Two of these pins, 33 mm apart across the axis, link a handwheel to a pinion below it, and also to jaws below the pinion. Heights are from the wheel's underside.

- Wheel: a 5 mm hole up to 7 mm, then 6.8 mm wide. A screw plug closes it at 17.5 mm.
- A spring, 6 mm outside and 5 mm inside, pushes the pin down. It has 9 mm of length when the pin is right down.
- Pinion: 13 mm thick, against the wheel, with 5.3 mm holes.
- The pin must reach 4 mm into the jaws. If it lands on top of one, it must give way fully, without crushing the spring.
- For hand use the wheel rises 5.5 mm. The pin must then clear the jaws but still drive the pinion, with 10 N·m shared by both pins.
- Light grease, indoors. 600 a year.

The hardest case is hand use, when the pin bridges a 5.5 mm gap. Each pin carries 10/(2 × 0.0165) = 303 N. Taken as a cantilever, that bends the 4.95 mm shank with 1,670 N·mm, or 140 MPa. Bar of 42CrMo4, bought heat-treated, takes this with a large margin and needs no hardening afterwards.

The shank is 24 mm long: 7 in the wheel, 13 through the pinion and 4 in the jaws. With the wheel raised, its tip is 1.5 mm clear of the jaws, and 11.5 mm remain in the pinion.

A 6.5 mm head, 1.5 mm thick, hangs on the step in the wheel's hole and takes the spring. Above it a 4 mm tail keeps the spring straight. The tail stops 4.5 mm short of the plug, so the pin can give way by the 4 mm it needs while the spring keeps 5 mm of length. Both ends are chamfered by 0.5 mm.

The part in CadQuery (millimetres):

```python
"""Clutch pin. Hangs by its head in the handwheel, and gives way when it lands on a jaw.

z = 0 is the underside of the head, 7 mm above the wheel's underside when the pin is right down.
"""

import cadquery as cq

RUN = 0.05
PINION_W = 13
DOG_D = 5
DOG_BITE = 4
DOG_GUIDE = 7
DOG_STROKE = 4.5
DOG_HEAD_D = 6.5
DOG_HEAD_T = 1.5
DOG_TAIL_D = 4
DOG_SPRING_L = 9
DOG_L, DOG_TAIL = DOG_GUIDE + PINION_W + DOG_BITE, DOG_HEAD_T + DOG_SPRING_L - DOG_STROKE

result = (
    cq.Workplane("XY", origin=(0, 0, -DOG_L))
    .circle((DOG_D - RUN) / 2)
    .extrude(DOG_L)
    .faces(">Z")
    .workplane()
    .circle(DOG_HEAD_D / 2)
    .extrude(DOG_HEAD_T)
    .faces(">Z")
    .workplane()
    .circle(DOG_TAIL_D / 2)
    .extrude(DOG_TAIL - DOG_HEAD_T)
    .faces("<Z or >Z")
    .edges()
    .chamfer(0.5)
)
```
